Design the arm that carries one undriven front wheel of a small indoor rover.

Datum: the axle's centre, x forward, y up.
- Bearing 626 (6 × 19 × 6), kept in by a flat ring 23 across on each face of the arm.
- The floor's underside is at y = 12, 2 thick. Below it, from x = −58 to −18, lies a 2 mm rigid PVC foot.
- Floor and foot share a slot centred on x = −38. It takes a tongue 26 long and 6 thick, which must end level with the floor's top and keep the wheel straight.
- Two PVC braces meet the arm's inner face at x = −57 and −19, down to y = −12.
- The ground is 35 below the axle, and 12 must stay clear.
- The wheel pushes up with 4 N, 36 outside the arm's mid-plane. An unladen drop adds about 0.13 J.
- 200 a year.

The rings must close on both sides of a 6 mm wide bearing, so the arm is 6 thick. I mill it from rigid PVC, which cements to the foot, braces and rings. The bearing's seat is bored before the arm is cut free, while the sheet still holds it firmly.

The seat is 18.95 for a 19 mm bearing, a light press, with a 0.4 chamfer on one face to start it. The nose has a 12 mm radius, which leaves 2.5 mm round the seat and backs the 23 mm rings. The lower edge runs straight from there to the rear end, so the braces are backed fully and 23 mm stays clear of the ground.

A step 2 deep and 42 long takes the foot. The tongue rises 4 mm from it, through foot and floor. Round notches at its root let the shoulders seat.

The wheel twists the arm with 4 × 36 = 144 N mm, about 0.6 MPa in a 24 × 6 section.

The model, in OpenSCAD:

```openscad
// Idler arm. Reaches forward from under the floor; its origin is the bearing's middle, +y points up.

$fn = 96;
eps = 0.01;

SHEET = 2;
FRONT_X = 116;
FRONT_DROP = 12;
TENON_L = 26;
TENON_RELIEF = 1.6;
ARM_T = 6;
ARM_BACK_X = 58;
IDLER_FOOT_L = 40;
SEAT_D = 18.95;  // tight on the 626's outer ring
SEAT_LEAD = 0.4;
IDLER_FOOT_X = ARM_BACK_X + IDLER_FOOT_L / 2;

// A plate's outline with a tenon along the y of root; a notch at each side lets its shoulders seat.
module tenoned(root, length, height, relief) {
    difference() {
        union() {
            children();
            translate([root[0] - length / 2, root[1] - eps])
                square([length, height + eps]);
        }
        for (side = [-1, 1])
            translate([root[0] + side * (length / 2 + relief), root[1]])
                circle(relief);
    }
}

module blank() {
    difference() {
        union() {
            circle(FRONT_DROP);
            translate([ARM_BACK_X - FRONT_X, -FRONT_DROP])
                square([FRONT_X - ARM_BACK_X, 2 * FRONT_DROP]);
        }
        // rebate for the foot
        translate([ARM_BACK_X - FRONT_X - eps, FRONT_DROP - SHEET])
            square([IDLER_FOOT_L + SHEET + eps, SHEET + eps]);
    }
}

module arm() {
    difference() {
        linear_extrude(ARM_T, center = true)
            tenoned([IDLER_FOOT_X - FRONT_X, FRONT_DROP - SHEET], TENON_L, 2 * SHEET, TENON_RELIEF)
                blank();
        cylinder(d = SEAT_D, h = ARM_T + 2 * eps, center = true);
        translate([0, 0, ARM_T / 2 - SEAT_LEAD])
            cylinder(r1 = SEAT_D / 2, r2 = SEAT_D / 2 + SEAT_LEAD + eps, h = SEAT_LEAD + eps);
    }
}

arm();
```
